A survey drone's hull is two flat plates, 39 mm apart. Between two arm sockets on its left side the rim is open and needs a wall against rain and dirt.

Datum: aircraft centre, x left, y to the tail, z from the lower plate's inner face.

- The wall follows the upper plate's edge through (296, -82), (297, -28), (200, -24), (200, 68) and (294, 88), with corner radii of 15, 4, 42, 42 and 5 mm.
- It ends at two socket blocks, each 44 mm wide. Their outer faces are centred on (281.8, -116.7), heading -22.5°, and (279.7, 121.6), heading 23.5°.
- The lower plate has 3.4 mm holes for it at (291.2, -49.4) and (194.5, 22).
- Two leads, 3 and 2 mm thick, pass out near y = 45 at mid-height.
- It carries no flight load.
- 40 a year.

The wall only keeps weather out, so it can be thin, but it bends round a deep notch and must carry its own screw posts. At 40 a year a mould for this one shape would not pay. I sinter it in PA12, which gives wall and posts in one piece.

- The wall is 1.6 mm thick and flush with the plate's edge.
- It is 38.7 mm high in a 39 mm gap, so it never holds the plates apart.
- Each end stops 0.3 mm short of its socket block, which takes up the print's tolerance.
- Two full-height posts, 8 mm thick, stand over the plate's holes. Their 2.3 mm pilots, 12 mm deep, take tapping screws from below, so no inserts are needed.
- One 10 mm hole at y = 45, at mid-height, passes both leads with room for their sheaths. The leads fill only 10 of its 79 mm², and the other 68 mm² would let in rain and dirt. I therefore have neutral-cure silicone laid round the leads once they are through, filling the hole and lapping 2 mm onto the wall's outer face. The inner face is then out of reach between the plates. To replace a lead, the silicone is cut out and laid anew.

The model, in CadQuery:

```python
"""Left notch fairing."""

from math import cos, radians, sin
import cadquery as cq

PILOT = 2.3  # for 2.9 tapping screws

MOTOR_R, ARM_REACH = 875, 570  # reach: from the hull's face to the motor's axis
ARMS = {1: -22.5, 2: 23.5}
HULL_GAP = 39
FAIRING_T = 1.6
FAIRING_H = 38.7


def spot(arm, x, across):
    """A point in the frame of an arm's socket."""
    a, r = radians(ARMS[arm]), MOTOR_R - ARM_REACH + x
    return r * cos(a) - across * sin(a), r * sin(a) + across * cos(a)


def horn(arm, across, radius):
    return (*spot(arm, 0, across), radius)


HULL = [horn(1, 38, 15), (297, -28, 4), (200, -24, 42), (200, 68, 42), horn(2, -37, 5)]
BOSS_D, BOSS_INSET = 8, 5.5
NOTCH_LEAD_Y = 45
BLOCK_W = 44


def beside(edge, share, inset):
    """A point inside the hull's outline, beside one of its edges."""
    a, b = cq.Vector(*HULL[edge][:2]), cq.Vector(*HULL[edge + 1][:2])
    p = a + (b - a) * share + cq.Vector(0, 0, 1).cross(b - a).normalized() * inset
    return p.x, p.y


def outline(points):
    """A closed outline through (u, v) or (u, v, corner radius)."""
    wire = cq.Wire.makePolygon([cq.Vector(*p[:2]) for p in points], close=True)
    for p in points:
        if len(p) > 2:
            corner = cq.Vector(*p[:2])
            vertex = min(wire.Vertices(), key=lambda v: (v.Center() - corner).Length)
            wire = wire.fillet2D(p[2], [vertex])
    return cq.Workplane("XY").add(wire).toPending()


def hull_outline(across, depth):
    """The hull beside the notch, from socket to socket and some way inward."""
    return outline([spot(1, 0, across), *HULL, spot(2, 0, -across),
                    spot(2, -depth, -across), spot(1, -depth, across)])


bosses = [beside(0, 0.6, BOSS_INSET), beside(2, 0.5, BOSS_INSET)]

# The rim between the plates, parted at the sockets
inside = hull_outline(10, 150).offset2D(-FAIRING_T).extrude(FAIRING_H)
wall = hull_outline(15, 120).extrude(FAIRING_H).cut(inside)
for arm, angle in ARMS.items():
    socket = (
        cq.Workplane("XY")
        .rect(20, BLOCK_W + 0.6)
        .extrude(FAIRING_H)
        .rotate((0, 0, 0), (0, 0, 1), angle)
        .translate((*spot(arm, 0, 0), 0))
    )
    wall = wall.cut(socket)

posts = cq.Workplane("XY").pushPoints(bosses).circle(BOSS_D / 2).extrude(FAIRING_H)
pilots = cq.Workplane("XY").pushPoints(bosses).circle(PILOT / 2).extrude(12)

# with the leads through, neutral-cure silicone fills it and laps 2 mm onto the outer face
lead_hole = (
    cq.Workplane("YZ", origin=(HULL[2][0] - 6, NOTCH_LEAD_Y, HULL_GAP / 2))
    .circle(10 / 2)
    .extrude(16)
)

result = wall.union(posts).cut(pilots).cut(lead_hole)
```
